- Covers the burner opening at the foot of a gas water heater. The owner takes it off by hand to light or inspect the burner.
- Datum: heater axis, heights from the floor.
- Jacket: 0.5 mm steel, 455 mm in diameter. The opening spans 35.7 degrees to each side, from 74 to 183 mm high. From 106 to 122 mm, a notch on each side widens it to 39 degrees, for a screwdriver.
- Below 81 mm the jacket necks in to fit inside the base pan's rim, which is 452.4 mm in diameter and ends 74 mm high.
- Four tongues stand 8 mm into the opening from its sides, 7 mm high, with lower edges at 91 and 159 mm.
- Behind the door, gas tubes and leads come down from above near the centre line, up to 267 mm in front of the axis. A pilot tube runs 40 mm to the left, up to 237 mm in front.
- The burner draws room air from behind the door, so air must pass freely.
- A drain valve sits above. Its trim ring on the jacket reaches down to 194.5 mm.
- Load: its own weight and knocks. Warm, damp air.
- 100,000 a year.

The tubes stand well in front of the jacket, so a flat cover won't do. The door bows forward, with an upright hump in the middle whose inside reaches 280 mm from the axis and clears the leads. Top and bottom are left open: over 5,000 mm² at each end lets air in to the burner.

It is 0.6 mm DC01 steel, pressed, trimmed, slotted and painted. Two beads round the hump, 1.2 mm high, stiffen it.

The door is 120 mm high, from 65 to 185 mm, and so covers the opening's full height. The two notches reach 13 mm past its sides and stay open there. Flanges at the sides turn into the opening with about 2 mm of play each. Each has two hooked slots that drop over the jacket's tongues, so no screws are needed. The owner lifts the door by 8.5 mm and pulls it off; its top then reaches 193.5 mm, still just under the drain's trim ring. The slots' mouths flare by 1.5 mm above and below to find the tongues.

Four ears, 12 mm high, at the corners keep the door from falling in. The upper two lap the jacket; the lower two lap the base pan's rim but stand 1.5 mm clear of it. A knock on the door's foot therefore lands on the lower tongues first, whose tips lie 0.3 mm behind the front edges of their slots, and about 10 N bends each for good. For the ears to take knocks, the slots must reach 2.5 mm further forward.

CAD program (FreeCAD, mm):

```python
"""Outer door."""

import math

import FreeCAD as App
import Part
from FreeCAD import Vector

JACKET_R = 227.5
TONGUE_Z = (91, 159)
TONGUE_H = 7
DOOR_Z, DOOR_H, DOOR_T, DOOR_R, DOOR_EAR_X, DOOR_EAR_H, DOOR_SIDE_X = 65, 120, 0.6, JACKET_R + 0.2, 136, 12, 129.8
BOW_R, BOW_Y, BOW_X, HUMP_R, HUMP_Y, BEAD_Z, BEAD_R, BEAD_H = 165, -91, 119, 26, -254, 16, 5, 1.2
HOOK_TIP_Y, HOOK_CATCH_Y, HOOK_FRONT_Y, HOOK_LIFT = -176, -185.2, -189.6, TONGUE_H + 1.5
HOOK_LEAD = 2  # the slots' mouths flare


def arc_point(x, center_y, radius):
    """The point at x on the front (-y) side of a circle centred on the y axis."""
    return Vector(x, center_y - math.sqrt(radius**2 - x**2), 0)


def arc(start, middle, end):
    """The edge of an arc through three points."""
    return Part.Arc(start, middle, end).toShape()


def corner_arc(start, end, center, radius):
    """The short arc around center that rounds a corner from start to end."""
    outward = (start + end) * 0.5 - center
    return arc(start, center + outward * (radius / outward.Length), end)


def door_plug(grow):
    """The room behind the outer door's inner face (grow 0) or outer face (grow DOOR_T)."""
    back, ear = HOOK_TIP_Y, DOOR_EAR_H + grow
    bow, hump, door, step_x = BOW_R + grow, HUMP_R + grow, DOOR_R + grow, BOW_X + grow
    inner_r, outer_r = 4 - grow, 4 + grow

    # where the hump meets the bow
    gap = BOW_Y - HUMP_Y
    rise = (gap**2 + (hump + inner_r)**2 - (bow + inner_r)**2) / (2 * gap)
    hump_center = Vector(math.sqrt((hump + inner_r)**2 - rise**2), HUMP_Y + rise, 0)
    hump_end = arc_point(hump_center.x * hump / (hump + inner_r), HUMP_Y, hump)
    bow_start = arc_point(hump_center.x * bow / (bow + inner_r), BOW_Y, bow)

    # both bends of the step
    front_center = arc_point(step_x - outer_r, BOW_Y, bow - outer_r)
    bow_end = arc_point(front_center.x * bow / (bow - outer_r), BOW_Y, bow)
    step_front = Vector(step_x, front_center.y, 0)
    back_center = arc_point(step_x + inner_r, 0, door + inner_r)
    step_back = Vector(step_x, back_center.y, 0)
    door_start = arc_point(back_center.x * door / (door + inner_r), 0, door)
    door_end = Vector(math.sqrt(door**2 - back**2), back, 0)

    half = [
        corner_arc(hump_end, bow_start, hump_center, inner_r),
        arc(bow_start, arc_point(step_x * 0.6, BOW_Y, bow), bow_end),
        corner_arc(bow_end, step_front, front_center, outer_r),
        Part.LineSegment(step_front, step_back).toShape(),
        corner_arc(step_back, door_start, back_center, inner_r),
        arc(door_start, arc_point(DOOR_SIDE_X, 0, door), door_end),
    ]
    hump_front = arc(Vector(-hump_end.x, hump_end.y, 0), Vector(0, HUMP_Y - hump, 0), hump_end)
    back_line = Part.LineSegment(door_end, Vector(-door_end.x, back, 0)).toShape()
    other_half = [edge.mirror(Vector(0, 0, 0), Vector(1, 0, 0)) for edge in reversed(half)]
    plan = Part.Face(Part.Wire([hump_front] + half + [back_line] + other_half))
    plan.translate(Vector(0, 0, DOOR_Z))
    plug = plan.extrude(Vector(0, 0, DOOR_H))

    # between the ears, a flange turns in
    side_x = DOOR_SIDE_X + grow
    for x in (side_x, -side_x - 50):
        plug = plug.cut(Part.makeBox(50, 100, DOOR_H - 2 * ear, Vector(x, -200, DOOR_Z + ear)))
    bend = arc_point(side_x, 0, door)
    bends = [
        edge
        for edge in plug.Edges
        if abs(abs(edge.CenterOfMass.x) - bend.x) < 0.01 and abs(edge.CenterOfMass.y - bend.y) < 0.01
    ]
    plug = plug.makeFillet(1.5 + grow, bends)

    for z in (DOOR_Z + BEAD_Z, DOOR_Z + DOOR_H - BEAD_Z):
        circle = Part.makeCircle(
            BEAD_R + grow, Vector(0, HUMP_Y + HUMP_R + BEAD_H - BEAD_R, z), Vector(1, 0, 0)
        )
        bead = Part.Face(Part.Wire([circle])).revolve(Vector(0, HUMP_Y, z), Vector(0, 0, 1), 360)
        plug = plug.fuse(bead)
    return plug


def hook_slot(z):
    """The (y, z) corners of the slot in the door's flange that drops over the tongue at z."""
    low, top, tip = z - HOOK_LIFT - 0.5, z + TONGUE_H + 0.05, HOOK_TIP_Y + 2
    mouth = low + TONGUE_H + 1
    return [(HOOK_FRONT_Y, low), (HOOK_CATCH_Y + 3, low), (tip, low - HOOK_LEAD), (tip, mouth + HOOK_LEAD), (HOOK_CATCH_Y + 3, mouth), (HOOK_CATCH_Y, mouth), (HOOK_CATCH_Y, top), (HOOK_FRONT_Y, top)]


def front_box(half_x, low, height):
    """A box across the door's front, from x = -half_x to half_x and up from z = low."""
    return Part.makeBox(2 * half_x, 300, height, Vector(-half_x, -300, low))


# a face between four ears, relieved where the flanges start
ears = []
for z in (DOOR_Z, DOOR_Z + DOOR_H - DOOR_EAR_H):
    ear = front_box(DOOR_EAR_X, z, DOOR_EAR_H)
    ears.append(ear.makeFillet(3, [edge for edge in ear.Edges if edge.BoundBox.YLength > 1]))
face = (
    front_box(DOOR_SIDE_X + DOOR_T, DOOR_Z + DOOR_EAR_H + 2, DOOR_H - 2 * DOOR_EAR_H - 4)
    .multiFuse([front_box(DOOR_SIDE_X - 2, DOOR_Z, DOOR_H)] + ears)
    .removeSplitter()
)

door = door_plug(DOOR_T).cut(door_plug(0)).common(face)
for z in TONGUE_Z:
    corners = [Vector(-DOOR_EAR_X, y, slot_z) for y, slot_z in hook_slot(z)]
    slot = Part.Face(Part.makePolygon(corners + corners[:1]))
    door = door.cut(slot.extrude(Vector(2 * DOOR_EAR_X, 0, 0)))

result = door
Part.show(result)
```
